Inside the top of an eight-sided set of curved wall panels runs a shelf that carries the turning dome. Design one 45° length; seven are alike, so 210 a year. Its top lies 1,400 mm above the slab. Radii are from the dome's axis.

It joins the wall's aluminium skin at 1,655 mm for good, and rests on an aluminium rib at each end. A castor stands astride every joint, centred at 1,622 mm; its M6 holes are 36 mm apart radially and 76 mm along the wall, half on each shelf. One castor may see 650 N. Midway along, a guide post with an M10 screw from below stands at 1,539.5 mm, and must be adjustable 3 mm in and out. The dome can push it with 400 N, 96 mm above the shelf. A telescope sweeps to 1,491 mm, and a 1.5 mm trim sheet goes on the shelf's inner edge.

The shelf is flat and is welded to an aluminium skin, so it is aluminium plate cut by laser, then drilled and tapped in a jig, and coated with the finished panel.

The inner edge is at 1,502 mm. With the trim sheet on, that still leaves about 9 mm to the telescope's sweep.

Thickness is 6 mm. The post's push makes 400 × 96 = 38 N m. Spread over some 230 mm at the wall, that is about 28 MPa. It also gives each M6 castor screw one diameter of thread, so no nuts are needed underneath.

Each end has two of a castor's four holes, 38 mm from the joint, so the castor's load goes down into the ribs. The post's screw passes through a radial slot, 11 mm wide with 6 mm between its end centres, which gives the 3 mm each way.

The model, in CadQuery:

```python
"""Wall shelf. z = 0 is its underside, 1394 above the slab, and the z axis is the dome's axis."""

import math
import cadquery as cq

CLEAR = {3: 3.4, 4: 4.5, 5: 5.5, 6: 6.6, 8: 9, 10: 11, 12: 13.5, 16: 17.5}
BOND = 0.1  # glue line or weld gap under a formed panel and at its trimmed edges
PANELS = 8
SECTOR = 360 / PANELS
WALL_IN = 1655
SHELF_R = 1502
SHELF_T = 6
RING_R = 1560
CASTOR_R = 1622
CASTOR_HOLES = (36, 76)
GUIDE_D = 40
GUIDE_R, GUIDE_SET = RING_R - GUIDE_D / 2 - 0.5, 3  # GUIDE_SET: each way in its slot


def sin(a):
    return math.sin(math.radians(a))


def cos(a):
    return math.cos(math.radians(a))


def polar(r, a):
    return (r * cos(a), r * sin(a))


def corners(length, width, x=0, y=0):
    return [(x + i * length / 2, y + j * width / 2) for i in (-1, 1) for j in (-1, 1)]


def turn(spots, angle):
    return [(x * cos(angle) - y * sin(angle), x * sin(angle) + y * cos(angle)) for x, y in spots]


inner = SHELF_R
outer = WALL_IN - BOND

castor_spots = []
for side in (-1, 1):
    castor_spots += turn([(x, y) for x, y in corners(*CASTOR_HOLES, CASTOR_R) if y * side < 0], side * SECTOR / 2)

result = (
    cq.Workplane("XY")
    .moveTo(*polar(outer, -SECTOR / 2))
    .threePointArc(polar(outer, 0), polar(outer, SECTOR / 2))
    .lineTo(*polar(inner, SECTOR / 2))
    .threePointArc(polar(inner, 0), polar(inner, -SECTOR / 2))
    .close()
    .extrude(SHELF_T)
    .pushPoints(castor_spots)
    .circle(6 / 2)
    .cutThruAll()
    .pushPoints([(GUIDE_R, 0)])
    .slot2D(2 * GUIDE_SET + CLEAR[10], CLEAR[10])
    .cutThruAll()
)
```
